We need 400 a year of the part by which a canister's well hangs on a drone's frame. The well is a thin round shell of 5052 aluminium, 261.8 mm outside, which passes through a 263.5 mm hole in the frame's upper plate; the part rests on top of that plate round the shell, is joined to it, and is held by M5 screws into four posts, 141 mm from the well's axis at 45°, 135°, 225° and 315°. The well with its full canister pulls down with about 650 N at worst, outdoors in wet residue, and a second well with the same part has its axis 320 mm away, so nothing may reach 160 mm from the axis.

A flat ring does this. The plate's edge lies only 0.84 mm outside the shell, so the load passes almost straight down from weld to plate and hardly bends the ring; the screws mainly keep it in place. I laser-cut it from 1.9 mm 5052 sheet, which welds to a shell of the same alloy, and powder coat both together.

The opening is 262.2 mm, 0.2 mm clear of the shell all round for the weld. The outside is 300 mm, which leaves 5.7 mm of metal outside each screw hole and 20 mm to the neighbouring ring. The holes are 6.6 mm for M5: the 0.8 mm of play each way takes up what the ring shifts in welding, and the screw heads still cover them.

The model, in OpenSCAD:

```openscad
// Well flange.

$fn = 360;

clear_m6 = 6.6;  // clearance hole
plate = 1.9;
well_bore = 260;
well_sheet = 0.91;
well_d = well_bore + 2 * well_sheet;
well_flange_d = 300;
well_screw_r = 141;
well_screw_angles = [45, 135, 225, 315];

linear_extrude(plate)
    difference() {
        circle(d = well_flange_d);
        circle(r = well_d / 2 + 0.2);
        for (a = well_screw_angles)
            rotate(a)
                translate([well_screw_r, 0])
                    circle(d = clear_m6, $fn = 96);
    }
```
